Inside a robot's hull, loose leads must be kept off a drive chain that runs along the left side wall. Take the front axle at the wall's inner face as zero. The chain runs 22 mm inward, 34.6 mm in radius round sprockets 371.5 mm apart; the rear one can move 8 mm further back, and its axle ends 51 mm inward. A motor plate, 50 to 56 mm inward and 40 mm up and down, already screens the chain to 50 mm behind zero, then narrows to 12 mm up and down at 84 mm. The floor lies 47 mm below, crossbars 42 mm above; behind the plate the drive motor comes to 58 mm from the wall, and the battery's straps begin 64 mm inward. One strap's foot, 30 mm wide, comes out to 42 mm from the wall at 330 mm back, its nut and screw reaching up to 30 mm below zero; the next foot begins 425 mm back. The wall has 4.5 mm holes 110 and 270 mm back, 23 mm up. Sixty a year.

The guard is a lid with four flanges bent down from it: two ends, an inner wall, and a short leg against the side wall. Floor, side wall and motor plate close much of the rest, so the inner wall starts only 90 mm behind the axle. But where the plate narrows, two openings are left beside the chain's upper and lower runs, each growing from 6 to 40 mm in width, and a loose lead can get in. Under the plate, too, 7 mm stays open above the floor. The motor plate's designer is therefore asked to keep its full height as far as 88 mm back, with square corners there, and to take it 45 mm down along its whole length, which leaves slots of 2 mm. The inner wall is placed to suit that plate. With the present one a lead can still reach the chain, so the guard mustn't go into use without the new plate.

It is laser-cut from 1.5 mm 5052, which takes a 1.5 mm bend radius. The top passes 1 mm under the crossbars and about 5 mm over the chain. The rear end leaves 5.4 mm when the chain is fully tightened, and the inner wall 2.5 mm to the axle's end.

A stepped notch lets the battery strap's foot and nut through. It is 34 mm wide for its lower 10 mm, and 12 mm wide above that, up to 17 mm, which leaves about 2 mm round the foot, the screw and the nut of 8 mm. If it were 34 mm wide all the way up, a hole 13 mm wide and 9 mm high would be left on each side of the nut, where a lead can get in. The rib that carries the foot is 6 mm high but only 20 mm wide, so a hole of 7 by 6 mm stays on each side of it, under the foot. The rib's designer is asked to make it 30 mm wide, like the foot, which leaves 2 mm there too. With the present rib a thin lead can still get in there, so the guard must wait for the wider one as well. The ends and the inner wall stop 2 mm above the floor. The leg takes two M4 clinch nuts, so the screws go in from outside the hull, where a tool can reach while the wheels are off.

CAD program (build123d, mm):

```python
"""Left chain guard. x points to the robot's left, y to its rear, z up; the brief's zero lies at x = 192, y = 0, z = 165. With floor, side plate and motor plate it screens the chain and both sprockets from the leads."""

from build123d import *

HALF = 200
FLOOR = 115
DECK = 222
SKIN = 3
SIDE_T = 8
INNER = HALF - SIDE_T
LOW = FLOOR + SKIN
HIGH = DECK - SKIN
BAR_T = 12
CASING_T, CASING_R, CASING_TOP, CASING_LOW = 1.5, 1.5, HIGH - BAR_T - 1, LOW + 2  # the chain guards
CASING_FROM, CASING_TO, CASING_IN, CASING_NARROW = -42, 421, 137, 143  # outer faces; it is narrow beside the motor plate
CASING_WALL, CASING_NOTCH = (90, CASING_TO - CASING_T - CASING_R - 0.5), [(34, 10), (12, 17)]  # the inner wall's ends; its notch's width and height over the battery strap's foot, and over the nut
CASING_LEG, CASING_LEG_LOW, CASING_SCREWS = (95, 285), 178, [(y, 188) for y in (110, 270)]  # against the side plate
CLINCH_HOLE = 5.4  # for clinch nuts M4
STRAP_Y = (330, 440)
BASE = (Align.CENTER, Align.CENTER, Align.MIN)
X, Y, Z = Vector(1, 0, 0), Vector(0, 1, 0), Vector(0, 0, 1)


def outline(*corners):
    """A closed outline; a corner's third number rounds it."""
    with BuildSketch() as sketch:
        Polygon(*[c[:2] for c in corners], align=None)
        for corner in corners:
            if len(corner) > 2:
                fillet(sketch.vertices().sort_by_distance(corner[:2])[0], corner[2])
    return sketch.sketch


def holes(d, depth, way, points):
    """Holes that enter the piece at the points and run that way."""
    with Locations(*[Plane(p, z_dir=way).location for p in points]):
        Cylinder(d / 2, depth, align=BASE, mode=Mode.SUBTRACT)


def box(x0, x1, y0, y1, z0, z1, mode=Mode.ADD):
    with Locations(((x0 + x1) / 2, (y0 + y1) / 2, (z0 + z1) / 2)):
        return Box(abs(x1 - x0), abs(y1 - y0), abs(z1 - z0), mode=mode)


CASING_BEND = CASING_T + CASING_R


def casing_top():
    """The flat between the chain guard's four bends."""
    inner, outer, front, rear = CASING_IN + CASING_BEND, INNER - CASING_BEND, CASING_FROM + CASING_BEND, CASING_TO - CASING_BEND
    return outline((CASING_NARROW, front), (outer, front), (outer, rear), (inner, rear), (inner, CASING_WALL[0]), (CASING_NARROW, CASING_WALL[0]))


def casing_flange(face, out, low):
    """The section of a flange that is bent down from the top; out is the way that its outer face looks."""
    start, inside, under = face - out * CASING_BEND, face - out * CASING_T, CASING_TOP - CASING_T
    with BuildSketch() as section:
        with BuildLine():
            Line((start, under), (start, CASING_TOP))
            RadiusArc((start, CASING_TOP), (face, CASING_TOP - CASING_BEND), out * CASING_BEND)
            Polyline((face, CASING_TOP - CASING_BEND), (face, low), (inside, low), (inside, CASING_TOP - CASING_BEND))
            RadiusArc((inside, CASING_TOP - CASING_BEND), (start, under), -out * CASING_R)
        make_face()
    return section.sketch


CASING_FLAPS = [(CASING_FROM, -1, CASING_NARROW), (CASING_TO, 1, CASING_IN + CASING_BEND + 0.5)]  # face, the way it looks, inner edge

with BuildPart() as guard:
    extrude(Pos(0, 0, CASING_TOP) * casing_top(), CASING_T, -Z)
    for face, out, low, (start, end) in ((CASING_IN, -1, CASING_LOW, CASING_WALL), (INNER, 1, CASING_LEG_LOW, CASING_LEG)):
        extrude(Plane.XZ.offset(-start) * casing_flange(face, out, low), end - start, Y)
    for face, out, edge in CASING_FLAPS:
        extrude(Plane.YZ.offset(edge) * casing_flange(face, out, CASING_LOW), INNER - CASING_BEND - edge, X)
    for notch_w, notch_h in CASING_NOTCH:
        box(CASING_IN, CASING_IN + CASING_T, STRAP_Y[0] - notch_w / 2, STRAP_Y[0] + notch_w / 2, CASING_LOW, CASING_LOW + notch_h, Mode.SUBTRACT)
    holes(CLINCH_HOLE, CASING_T, -X, [(INNER, *p) for p in CASING_SCREWS])

result = guard.part
```
